Inside a robot wrist, a rubber boot has to slide over bevel gears without touching them. Two equal guards, one on each side, should close the gap between two ears into a smooth drum.

Datum is the pivot, along x. The ears reach from x ±29 to ±36. Above the pivot they are round, radius 34; below it their edges run straight down at y ±34. A flat floor joins them at z −27. The gear between them is a sector, pinned to one ear: it reaches radius 33.2 and ends at z −13. Its pinion comes in from +z on a 40 mm neck and swings 88 degrees each way about the pivot. The pinion is 51.2 mm across, and the outer ends of its teeth lie 30.8 to 33.7 mm from the pivot along the neck. Beyond radius 39 the neck widens. Each ear has M4 threads at y ±27.5, z −22.25, for set screws 12 long that sit 0.5 below the outer face. The boot presses lightly and is greased. Robots: 300 a year, so 600 guards.

The guard is a thin half drum with feet inside it and a large slot. The screw holes in the feet lie across the way a mould opens, so it would need slides. At 600 a year I print it from PA12 powder and tumble it smooth. Nylon slides well under a greased boot.

Between the ears the inside is at radius 35, which clears the gear by 1.8 mm. The pinion is the tighter one: it passes the slot's edges with about 0.6 mm of room. Within the slot the guard leaves it bare. The corners of its teeth pass 40 mm from the pivot, 2.5 mm outside the drum, and a fold of the boot can touch them there, which misses the brief. The outer 1 mm of the pinion's teeth must give way to a smooth steel ring of the same outline, and the gear's teeth must end 1.3 mm sooner to clear it; the guard can stay. Whether a fold still reaches the teeth beside the ring, a wrist with its boot on must show at 88 degrees each way. At each end a 2 mm lip rests on the ear's rim at radius 34. The outside is at 37.5, so the wall is 2.5 mm, or 3.5 at the lips, and the widening neck keeps 1.5 mm of room. Edges that the boot meets are rounded by 2 mm, except along the 0.4 mm seam between the two guards, where only the tumbling breaks them.

The slot for the neck is 41.4 mm wide. It runs down to z −20.7 with a round end, because at 88 degrees the neck lies almost level. What remains there stands on two feet outside the slot, 0.2 mm off the floor. The set screws enter 4.2 mm holes in the feet by about 5 mm, so the guard is held by pins and the nylon needs no thread.

The part in build123d (millimetres):

```python
"""Pitch guard."""

import math
from typing import NamedTuple
from build123d import *

X, Y, Z = Vector(1, 0, 0), Vector(0, 1, 0), Vector(0, 0, 1)


class Holes(NamedTuple):
    """Like holes: their mouths, the way into the metal, and how they are made.
    drill, ream, thread: through; tap, dowel: blind; bore: H7 with a lead-in; sink: flat floor; csk: 90 degree countersink."""
    at: list
    way: Vector
    d: float
    depth: float
    kind: str = "drill"
    fine: float = 0

    @property
    def pitch(self):
        return self.fine or COARSE[self.d]


class Guard(NamedTuple):
    """A gear guard of the wrist: the ears that it lies on, the floor between them, half its slot, where its feet begin, and its screws from the middle."""
    ear: tuple
    floor: float
    slot: float
    foot: float
    screw: float


def polar(r, angle, about=(0, 0)):
    return about[0] + r * math.cos(math.radians(angle)), about[1] + r * math.sin(math.radians(angle))


COARSE = {3: 0.5, 4: 0.7, 5: 0.8, 6: 1, 8: 1.25, 10: 1.5, 12: 1.75}
LEAD_IN = 0.5
B6808 = (40, 52, 7)
WASHER_T = 1
KNUCKLE_EAR = (29, 36, 34)
KNUCKLE_YAW_BACK = 26
KNUCKLE_WEB = (KNUCKLE_YAW_BACK + WASHER_T, 37)
GUARD_T, GUARD_RELIEF, GUARD_LAP, GUARD_PLAY, GUARD_FOOT, GUARD_EDGE, GUARD_SCREW_L = 3.5, 1, 2, 0.2, 9.5, 2, 12
PITCH_GUARD = Guard(KNUCKLE_EAR, KNUCKLE_WEB[0], B6808[0] / 2 + 0.7, 21, 27.5)


def guard_screws(guard, toward, halves=(1, -1)):
    """The threads in both ears; the floor lies toward +z or -z."""
    inner, outer, _ = guard.ear
    return [Holes([(side * outer, half * guard.screw, toward * (guard.floor - GUARD_FOOT / 2)) for half in halves], -X * side, 4, outer - inner, "thread") for side in (1, -1)]


def sketch_of(outline):
    """The face inside an outline: an arc on each circle and a tangent to the next."""
    if len(outline) == 1:
        return Face(Wire.make_circle(outline[0][2], Plane((*outline[0][:2], 0))))
    following = outline[1:] + outline[:1]
    normals = [math.degrees(math.atan2(b[1] - a[1], b[0] - a[0]) - math.acos((a[2] - b[2]) / math.dist(a[:2], b[:2]))) for a, b in zip(outline, following)]
    edges = []
    for a, b, before, after in zip(outline, following, normals[-1:] + normals[:-1], normals):
        sweep = (after - before) % 360 - 360 * (a[2] < 0)
        edges.append(Edge.make_three_point_arc(*(polar(a[2], before + sweep * k / 2, a) for k in range(3))))
        edges.append(Edge.make_line(polar(a[2], after, a), polar(b[2], after, b)))
    return Face(Wire(edges))


SIDE = Plane.XZ  # sketches in x and z; its own z is -y
END = Plane.YZ  # sketches in y and z; its own z is x


def pad(outline, z0, z1, draft=0, on=Plane.XY, mode=Mode.ADD, edge=0):
    """Extrudes an outline from z0 to z1. It narrows by the draft, and its far edge may be rounded."""
    with BuildPart() as prism:
        extrude(sketch_of(outline), abs(z1 - z0), dir=Z, taper=draft)
        if edge:
            fillet(prism.faces().sort_by(Axis.Z)[-1].edges(), edge)
    add(on * Pos(0, 0, z0) * (prism.part if z1 > z0 else prism.part.mirror(Plane.XY)), mode=mode)


def pocket(outline, z0, z1, draft=0, on=Plane.XY, edge=0):
    pad(outline, z0, z1, draft, on, Mode.SUBTRACT, edge)


def block(x0, x1, y0, y1, z0, z1, mode=Mode.ADD):
    with Locations(((x0 + x1) / 2, (y0 + y1) / 2, (z0 + z1) / 2)):
        Box(abs(x1 - x0), abs(y1 - y0), abs(z1 - z0), mode=mode)


def face_off(point, outward):
    """Takes away all that lies beyond a plane."""
    split(bisect_by=Plane(point, z_dir=outward), keep=Keep.BOTTOM)


def spin(points, on=Plane.XY, mode=Mode.ADD):
    """Revolves a section of (radius, z) points."""
    with BuildPart() as body:
        with BuildSketch(Plane.XZ):
            Polygon(*points, align=None)
        revolve(axis=Axis.Z)
    add(on * body.part, mode=mode)


def hole_section(holes):
    r, depth, point = holes.d / 2, holes.depth, math.tan(math.radians(20))
    if holes.kind == "csk":
        return [(0, 0), (r, 0), (0, r)]
    if holes.kind in ("tap", "dowel"):
        core, end = (r - holes.pitch / 2, depth + 2 * holes.pitch) if holes.kind == "tap" else (r - 0.1, depth + 1)
        return [(0, 0), (r, 0), (r, depth), (core, depth), (core, end), (0, end + core * point)]
    if holes.kind == "bore":
        return [(0, 0), (r + LEAD_IN, 0), (r, LEAD_IN), (r, depth), (0, depth)]
    return [(0, 0), (r, 0), (r, depth), (0, depth)]


def drill(table, mode=Mode.SUBTRACT):
    cutters = []
    for holes in table:
        with BuildPart(mode=Mode.PRIVATE) as cutter:
            spin(hole_section(holes))
        cutters += [Plane(at, z_dir=holes.way) * cutter.part for at in holes.at]
    if cutters:
        add(cutters, mode=mode)


guard = PITCH_GUARD

(inner, _, radius), foot = guard.ear, GUARD_PLAY - guard.floor
half, outside, between = inner + GUARD_LAP, radius + GUARD_T, inner - GUARD_PLAY

def drum(r):
    return [(0, 0, r), (0, -2 * guard.floor, r)]

with BuildPart() as part:
    pad(drum(outside), -half, half, on=END)
    face_off((0, 0, foot), -Z)
    pocket([(0, 0, guard.slot), (0, 2 * outside, guard.slot)], -2 * outside, 2 * outside, on=SIDE)
    skin = [e for e in part.edges() if abs(math.hypot((e @ 0.5).Y, max((e @ 0.5).Z, 0)) - outside) < 0.01]
    fillet([e for e in skin if abs((e @ 0.5).Z) > 0.01], GUARD_EDGE)
    face_off((0, GUARD_PLAY, 0), -Y)
    pocket(drum(radius), -half, half, on=END)
    pocket(drum(radius + GUARD_RELIEF), -between, between, on=END)
    for side in (1, -1):
        block(side * guard.foot, side * between, guard.screw - 4, radius + GUARD_RELIEF, foot, GUARD_FOOT - guard.floor)
    drill([holes._replace(d=holes.d + GUARD_PLAY, depth=GUARD_SCREW_L + LEAD_IN, kind="sink") for holes in guard_screws(guard, -1, [1])])

result = part.part
```
